Each pole of a drone's 48 V battery socket passes its current to four cables through one conductor, which is what you're designing. Its datum is the socket's M6 terminal, whose screw holds it down; an insulating barrier 32 mm long runs alongside, its face 12.7 mm from the terminal's centre, with the other pole beyond it. The cables have M5 ring lugs 1 mm thick, fitted from above with M5 × 6 screws, two at each end: a 66 A arm lead at both ends, a link at one end that carries 132 A when the other battery has cut out, and a 7 A feed at the other. It sits in a closed housing that can get damp, and 32,000 are needed a year.

The busiest end carries 66 + 132 = 198 A. Copper 25 mm wide and 5 mm thick gives 125 mm², so the density is 1.6 A/mm², and the 30 mm from terminal to lugs loses only about 0.16 W.

The thickness is there for the threads. An M5 × 6 screw through a 1 mm lug leaves 5 mm in the bar, so the holes are tapped straight into it and there are no loose nuts to hold underneath.

Half the width is 12.5 mm, 0.2 mm short of the barrier. When a lug screw is tightened the bar leans on the barrier and can't turn about its single M6 screw.

The bar is 74 mm long, with a 6.6 mm hole in the middle and the four threads at 30 mm to either side, 13 mm apart across the bar. It is blanked from strip, tapped, and tinned against the damp.

The model, in CadQuery:

```python
"""Bus bar."""

import cadquery as cq

SIDES = (1, -1)
CLEAR = {3: 3.4, 4: 4.5, 5: 5.5, 6: 6.6, 8: 8.4}
BUS_T = 5
BUS_SCREWS = [(a * 30, b * 6.5) for a in SIDES for b in SIDES]

blank = (
    cq.Workplane("XY")
    .box(74, 25, BUS_T, centered=(True, True, False))
    .edges("|Z")
    .fillet(3)
)

result = (
    blank.faces(">Z")
    .workplane(origin=(0, 0, BUS_T))
    .hole(CLEAR[6])
    .pushPoints(BUS_SCREWS)
    .hole(5)
)
```
